We need the cross wall that closes the rear of the wing bay in a thrown survey aircraft. Its front face is at station 524; heights are from the thrust line, widths from the centre.

- Shell: inside half width 52 mm at height 0, about 38 at the floor.
- Floor: top face at -57.4, 3 mm thick, with a 3 mm high rim along its edge from about 33 mm outward. It can take slots.
- Two side plates, 3 mm thick, centred at ±41.5. Each has a 14 mm high tab centred at -1, and a rail from -33 to -16 that continues aft.
- A camera bracket comes up through the floor here, up to 10 mm high and from -3.5 to 23.5 mm across.
- Servo leads pass at 32 mm to the left, heights -2 to 7.
- A 2 mm deck, top at -11, butts against the front face between the side plates.
- Keep everything above +16 free for leads and the hatch.

In a 6 g pull-out each side plate pushes up with about 26 N. Quantity is 200 a year.

Every neighbour here meets the wall nearly at right angles, so a flat plate with slots does the whole job. I cut it by laser from 3 mm plywood, which bonds well to the frame and needs no tooling.

Two 7 mm tabs at ±29 mm stand in the floor, and the lower corners step up 3.1 mm to clear the rim. The side plates' tabs and rails enter slots with 0.2 mm of play. Between the two slots on each side 7.8 mm of wood remains, which carries the 26 N easily.

The camera bracket reaches 23.5 mm to one side. I make the bottom opening 49 mm wide and central, so it clears by 1 mm and the plate stays symmetrical. The lead slot, 18 mm high and 10 wide at 31 mm, is repeated on the other side for the same reason: either face can go forward. The top is cut flat at +15.

CAD program (OpenSCAD, mm):

```openscad
// Rear bulkhead.

$fn = 96;

BOND = 0.2;  // glue line to the inside of a shell
PLY = 3;
TAB_PLAY = 0.2;
POD = [  // station, half width, crest, keel, fullness above, fullness below
    [430, 58, 53, 72, 2.3, 3.3],
    [520, 54, 48, 71, 2.3, 3],
    [600, 46.5, 41, 64, 2.2, 2.6],
    [680, 36.5, 32.5, 51, 2.1, 2.3]
];
POD_WALL = 1.2;
POD_DRAFT = 0.035;
INSIDE = POD_WALL + BOND;
INCIDENCE = 2.5;
BELLY_DROP = 34.5;
REAR_BULKHEAD_Y = 524;
FOOT_TABS = 29;  // tabs' distance from the middle
FOOT_TAB = 7;
BAY_HALF = 40;
BAY_TOP = 15;
END_TAB_Z = -1;
END_TAB = 14;
RAIL_LOW = -33;
RAIL_TOP = -16;

TURN_STEP = 9;
CURVE_PARTS = 12;  // facets from one point of a curve to the next
eps = 0.1;

foot = -BELLY_DROP - REAR_BULKHEAD_Y * tan(INCIDENCE);
slot_x = BAY_HALF + PLY / 2;


// A cubic from a to b with the end slopes u and v, t from 0 to 1.
function hermite(a, b, u, v, t) =
    pow(1 - t, 2) * ((1 + 2 * t) * a + t * u)
    + t * t * ((3 - 2 * t) * b + (t - 1) * v);

// The slope of the table at its row j.
function rate(j) =
    let (p = POD[j - 1], q = POD[j], r = POD[j + 1],
         before = (q - p) / (q[0] - p[0]),
         after = (r - q) / (r[0] - q[0]))
    before + (after - before) * (q[0] - p[0]) / (r[0] - p[0]);

// The values of the table between its two middle rows, on a smooth curve.
function blend(at) =
    let (a = POD[1], b = POD[2], h = b[0] - a[0])
    hermite(a, b, h * rate(1), h * rate(2), (at - a[0]) / h);

// A closed cubic spline through evenly timed points, with continuous curvature.
function curve(points) =
    let (n = len(points),
         near = [for (k = [-8:8]) k],
         weights = [for (k = near) sqrt(3) / 2 * pow(-1, abs(k)) * pow(2 - sqrt(3), abs(k))],
         slopes = [for (i = [0:n - 1])
             weights * [for (k = near) points[(i + k + 1 + n) % n] - points[(i + k - 1 + n) % n]]])
    [for (i = [0:n - 1], k = [0:CURVE_PARTS - 1])
        let (j = (i + 1) % n)
        hermite(points[i], points[j], slopes[i], slopes[j], k / CURVE_PARTS)];

// A point of the fuselage at station y; turn runs from the crest over the left flank to the keel at 180.
function pod_point(y, turn, inset = 0) =
    let (row = blend(y),
         lean = (blend(y + 1) - blend(y - 1)) / 2,
         s = sin(turn),
         c = cos(turn),
         side = c > 0 ? 2 : 3,
         high = row[side] - inset * norm([1, lean[side]]),
         wide = row[1] - inset * norm([1, lean[1]]),
         full = row[side + 2],
         reach = pow(pow(abs(s), full) + pow(abs(c), full), -1 / full),
         x = wide * reach * s)
    [x, (high - POD_DRAFT * (full - 2) * abs(x)) * reach * c];


// The room inside the shell at the former's rear, where the pod is narrower.
module former_face() {
    polygon(curve([for (turn = [-180:TURN_STEP:180 - TURN_STEP])
        pod_point(REAR_BULKHEAD_Y + PLY, turn, INSIDE)]));
}

// A former that stands in the floor on two tabs, and steps over the floor's rim.
module former_blank() {
    difference() {
        union() {
            intersection() {
                former_face();
                translate([-70, foot])
                    square([140, BAY_TOP - foot]);
            }
            for (side = [-1, 1])
                translate([side * FOOT_TABS, foot])
                    square([FOOT_TAB, 2 * PLY - 0.6], center = true);
        }
        for (side = [-1, 1])
            translate([side * (FOOT_TABS + FOOT_TAB / 2 + 15), foot])
                square([30, 2 * PLY + TAB_PLAY], center = true);
    }
}

module rounded_rectangle(size, r) {
    offset(r = r)
        square([size[0] - 2 * r, size[1] - 2 * r], center = true);
}

module upright_slot(length, width) {
    hull()
        for (side = [-1, 1])
            translate([0, side * (length - width) / 2])
                circle(d = width);
}


linear_extrude(height = PLY)
    difference() {
        former_blank();
        translate([0, -50])
            rounded_rectangle([49, 48], 10);
        for (side = [-1, 1]) {
            translate([side * slot_x, END_TAB_Z])
                square([PLY + TAB_PLAY, END_TAB + TAB_PLAY], center = true);
            translate([side * slot_x, (RAIL_LOW + RAIL_TOP) / 2])
                square([PLY + TAB_PLAY, RAIL_TOP - RAIL_LOW + TAB_PLAY], center = true);
            translate([side * 31, 1])
                upright_slot(18, 10);
        }
    }
```
